We need the piece that joins a robot's forearm tube to the cast elbow below it. Take the floor of the elbow's socket as zero.

The socket is 113 mm in bore and 17 deep, and its floor is a flat ledge from 105 to 113. Twelve countersunk holes for M5x16 screws come through its wall at height 7.5, 30° apart; the wall is 124 across outside. A 4.1 mm hole in a lug beside the ledge, at radius 50.5 and 15° from the nearest screw, sets the angle. With its cover the socket is 128 across, and the outside should run smoothly from there to the tube.

The tube is aluminium, 88 outside and 80 inside; its end can be turned down to 85.9. Peak bending is 459 N m, with about 115 N m of twist. The joint must keep out coolant mist. We build 400 arms a year, one piece in each.

Everything here is round, and 400 a year doesn't pay for a die, so I turn it from heavy 6061-T6 tube, drill it in a jig and paint it.

A 112.9 mm spigot fills the socket. Its twelve M5 threads sit at 7.6, a tenth nearer the mouth than the countersinks, so the cone heads pull the spigot down onto the floor. An O-ring in a rebate on its end seals there and never slides over a screw hole. A pin pressed in at radius 50.5 sets the angle.

The tube is bonded into an 86 mm bore along 28.5 mm. At 459 N m the glue sees about 459,000 / (π × 43² × 28.5) = 2.8 MPa of shear, which is modest for epoxy. Six M3 screws hold the tube while it cures and back up the bond. Their holes lead from the spigot's side into the tube, past the O-ring, so the screws go in wet with the same epoxy, which seals them.

Above the socket a 128 mm rim covers the joint. Its top is flat in to 104 mm, and from there a concave flare of 10 mm radius runs down to 89 mm at the tube. The whole piece is 29 mm long.

That flat top is a step 12 mm wide, so the outside doesn't yet run smoothly from the socket to the tube. The flare must start at 126 mm and be 23.5 mm high instead of 9.5, with a 25 mm radius. That makes the piece 43 mm long, and the tube's end is turned down 14 mm further.

The part in CadQuery (millimetres):

```python
"""Forearm collar."""

import math
import cadquery as cq

EDGE = 0.5  # lead-in chamfer
SPIGOT_PLAY = 0.1  # of a coupling's spigot
PIN_GRIP = 0.02
CLEARANCE = 3.4  # for the tube's M3 screws
SUNK_HEAD = 2.24  # ISO 10642 head, in screw diameters
SUNK = 0.4  # a countersunk head lies this far under a round face
DRILL_POINT = 118
GROOVE_WIDTH = 2
GROOVE_DEEP = 1.15
COUPLING_SCREWS = 12  # in a row that leaves 2.9 or more of metal between countersink and mouth, since the cone heads bear on that side
DRAW = 0.1  # the tapped holes lie this much nearer the mouth than the countersinks, so that the cone heads draw the spigot onto the floor
PIN_LENGTH, PIN_PROUD = 10, 4

# Forearm coupling
coupling_d, coupling_length, coupling_bore = 128, 17, 113
coupling_screw, coupling_screw_at = 5, 7.5
pin, pin_r = 4, 50.5

# Forearm tube
tube_d, tube_wall, tube_seat, tube_screw = 88, 4, 86, 3
TUBE_SCREWS = 6

# Forearm collar
flange, flare, foot_d, sweep = 2.5, 9.5, 104, 10
screw_length, screw_at = 16, 9.5
COLLAR_LIP, COLLAR_GAP = 0.5, 0.2


def spaced(count, first=0):
    return [first + 360 * k / count for k in range(count)]


def tan(angle):
    return math.tan(math.radians(angle))


COUPLING_ANGLES = spaced(COUPLING_SCREWS, 180 / COUPLING_SCREWS)
TUBE_ANGLES = spaced(TUBE_SCREWS, 30)


def chamfered(corners):
    """A half section from corners (r, z) or (r, z, chamfer)."""
    points = []
    for before, (r, z, *size), after in zip(corners[-1:] + corners, corners, corners[1:] + corners[:1]):
        if size:
            for other in (before, after):
                step = size[0] / math.hypot(other[0] - r, other[1] - z)
                points.append((r + (other[0] - r) * step, z + (other[1] - z) * step))
        else:
            points.append((r, z))
    return points


bore = tube_seat / 2
spigot = (coupling_bore - SPIGOT_PLAY) / 2
rebate = coupling_bore / 2 - GROOVE_WIDTH  # for the O-ring
shoulder = coupling_length + COLLAR_GAP
rim = coupling_length + flange
top = rim + flare

points = chamfered([
    (bore, 0, EDGE),
    (rebate, 0, 0.2),
    (rebate, GROOVE_DEEP),
    (spigot, GROOVE_DEEP, EDGE),
    (spigot, shoulder),
    (coupling_d / 2, shoulder, 0.3),
    (coupling_d / 2, rim, 0.6),
    (foot_d / 2, rim),
    (tube_d / 2 + COLLAR_LIP, top),
    (bore, top, 0.3),
])

# The flare runs as an arc between the two points that follow the flange.
foot = points.index((foot_d / 2, rim))
piece = (
    cq.Workplane("XZ")
    .polyline(points[foot + 1:] + points[:foot + 1])
    .radiusArc(points[foot + 1], sweep)
    .close()
    .revolve(360, (0, 0), (0, 1))
)

# Tapped holes for the coupling's screws, through the wall
tapped = (
    cq.Workplane("YZ", origin=(0, 0, coupling_screw_at + DRAW))
    .circle(coupling_screw / 2)
    .extrude(coupling_bore / 2 + 1)
)
for angle in COUPLING_ANGLES:
    piece = piece.cut(tapped.rotate((0, 0, 0), (0, 0, 1), angle))

# Blind seat for the pin
pin_hole = (pin - PIN_GRIP) / 2
pin_depth = PIN_LENGTH - PIN_PROUD + 0.6
pin_seat = (
    cq.Workplane("XZ", origin=(pin_r, 0, 0))
    .polyline([
        (0, -1),
        (pin_hole, -1),
        (pin_hole, pin_depth),
        (0, pin_depth + pin_hole / tan(DRILL_POINT / 2)),
    ])
    .close()
    .revolve(360, (0, 0), (0, 1))
)
piece = piece.cut(pin_seat)

# Countersunk holes for the tube's screws, so deep that the tip ends at the tube's bore
tube_screw_sunk = max(SUNK, (coupling_bore - tube_d) / 2 + tube_wall - screw_length)
sink = (SUNK_HEAD * tube_screw + 2 * tube_screw_sunk) / 2
hole = CLEARANCE / 2
mouth = coupling_bore / 2
sunk_hole = (
    cq.Workplane("XZ", origin=(0, 0, screw_at))
    .polyline([
        (bore - 1, 0),
        (bore - 1, hole),
        (mouth - (sink - hole), hole),
        (mouth, sink),
        (mouth + 1, sink),
        (mouth + 1, 0),
    ])
    .close()
    .revolve(360, (0, 0), (1, 0))
)
for angle in TUBE_ANGLES:
    piece = piece.cut(sunk_hole.rotate((0, 0, 0), (0, 0, 1), angle))

result = piece
```
